Customers reach through a hatch 204 mm wide to take their drink. On each side we need a wall that keeps fingers away from the mechanism.

Datum: the hatch's centre line, and the back of the two plastic pane guides. M4 studs come through each guide 120 mm from the centre line, two of them 150 mm apart in height. The upper one is 38 mm below the hatch's top edge, and the opening is 204 mm high. A sill plate 208 mm wide joins the two walls at the bottom, level with the opening's lower edge.

Behind the hatch a carrier sweeps past, 81 mm back from the datum; stay well clear of it. It has power only while the hatch's shutter is down and bolted. A shelf's front edge is nearer, 63 mm back, behind the top 26 mm of the opening. Allow for a hand that pushes sideways with 50 N at the rear edge. Spilt coffee and daily cleaning are certain. We need 400 a year, two in each machine.

Spills and cleaning call for stainless 304. A laser-cut angle with one bend is enough; it is made of 1.5 mm sheet.

The long leg reaches 60 mm back, which leaves 21 mm to the carrier and 3 mm to the shelf's edge. A finger fits through the 21 mm, so there it is the shutter's lock that guards the hand, not the wall. Its inner face is 104 mm from the centre line: it meets the 208 mm sill, and stands 2 mm outside the opening, so no edge catches a cup. The other leg is 24 mm wide and lies flat on the guide.

A 50 N push at the rear edge gives 50 x 60 = 3,000 N·mm. Only two nuts hold the wall, and a push near the top falls mostly on the upper one. There some 40 mm of the sheet bends: the nut's 10 mm flange and 15 mm on each side. In 1 mm sheet that is 3,000 x 6 / 40 = 450 MPa, about twice the yield of 304 (some 210 MPa), so the wall would stay bent. Hence the 1.5 mm sheet: that gives 200 MPa, just under yield, before the lower nut and the sill take their share.

Two 5.5 mm holes, 150 mm apart, leave play on the M4 studs so that the walls, once welded to the sill, still fit over them. They lie symmetrically about mid-height, so one part fits both sides. The cheek is 212 mm tall. It starts 15 mm below the sill's face, which leaves room for a weld, and ends 7 mm below the opening's top edge. That gap is to be tried with a test finger.

The part in build123d (millimetres):

```python
"""Bay cheek, drawn as the wall on the customer's left.

The origin lies on the back of the guide, 120 mm from the hatch's centre line and midway between the two studs.
+x points to the centre line, +y into the machine, +z up.
"""

import math
from build123d import *

UP = (0, 0, 1)
RIGHT = (1, 0, 0)
FORE = (0, -1, 0)
AFT = (0, 1, 0)


def grid(us, vs):
    return [(u, v) for u in us for v in vs]


def both(middle, half):
    return (middle - half, middle + half)


STUD_HOLE = 5.5  # leaves play on the M4 studs
PANEL = 1.5  # sheet gauge, also of this wall: 1 mm would stay bent after a push
MOUNT = 2 * PANEL  # from the machine's front face to the front of the guides
GUIDE_D = 12
GUIDE_Z = 1095
GUIDE_X = 120
GUIDE_HOLES = (-195, -45, 45, 195)
GUIDE_BACK = MOUNT + GUIDE_D
BAY_HALF, BAY_H, BAY_REAR = 104, 212, 75  # the first from the centre line to the wall's inner face, where the sill meets it
BAY_Z = GUIDE_Z + (GUIDE_HOLES[0] + GUIDE_HOLES[1]) / 2
AXES = {"x": RIGHT, "y": AFT, "z": UP}


def across(axis, at):
    """The plane square to an axis; its sketch coordinates are the other two axes, in their order."""
    return {"x": Plane((at, 0, 0), AFT, RIGHT), "y": Plane((0, at, 0), RIGHT, FORE), "z": Plane((0, 0, at), RIGHT, UP)}[axis]


def pad(sketch, axis, start, end, taper=0, mode=Mode.ADD):
    """Extrudes a sketch along an axis; a taper is draft, along +z."""
    extrude(across(axis, min(start, end)) * sketch, amount=abs(end - start), dir=AXES[axis], taper=taper, mode=mode)


def cut(sketch, axis, start, end, taper=0):
    pad(sketch, axis, start, end, taper, Mode.SUBTRACT)


def discs(d, places=((0, 0),), bore=0):
    with BuildSketch() as sketch:
        with Locations(*places):
            Circle(d / 2)
            if bore:
                Circle(bore / 2, mode=Mode.SUBTRACT)
    return sketch.sketch


def strip(path, t, radii=None):
    """Section of a bent sheet that lies to the left of the path. The inside radius is one thickness unless given."""
    points = [Vector(*p) for p in path]
    ways = [(b - a).normalized() for a, b in zip(points, points[1:])]
    left = lambda way: Vector(-way.Y, way.X)
    with BuildSketch() as sketch:
        with BuildLine():
            for side in (0, t):
                last = points[0] + left(ways[0]) * side
                for k, (corner, a, b) in enumerate(zip(points[1:], ways, ways[1:])):
                    turn = math.atan2(a.cross(b).Z, a.dot(b))
                    inside = radii[k] if radii else t
                    radius = inside + t if turn > 0 else inside
                    start, end = (corner + way * radius * math.tan(abs(turn) / 2) for way in (-a, b))
                    Line(last, start + left(a) * side)
                    last = end + left(b) * side
                    TangentArc(start + left(a) * side, last, tangent=a)
                Line(last, points[-1] + left(ways[-1]) * side)
            for end, way in ((points[0], ways[0]), (points[-1], ways[-1])):
                Line(end, end + left(way) * t)
        make_face()
    return sketch.sketch


inner = GUIDE_X - BAY_HALF
with BuildPart() as cheek:
    pad(strip([(-8, 0), (inner, 0), (inner, BAY_REAR - GUIDE_BACK)], PANEL), "z", *both(0, BAY_H / 2))
    cut(discs(STUD_HOLE, grid((0,), [GUIDE_Z + z - BAY_Z for z in GUIDE_HOLES[:2]])), "y", 0, PANEL)

result = cheek.part
```
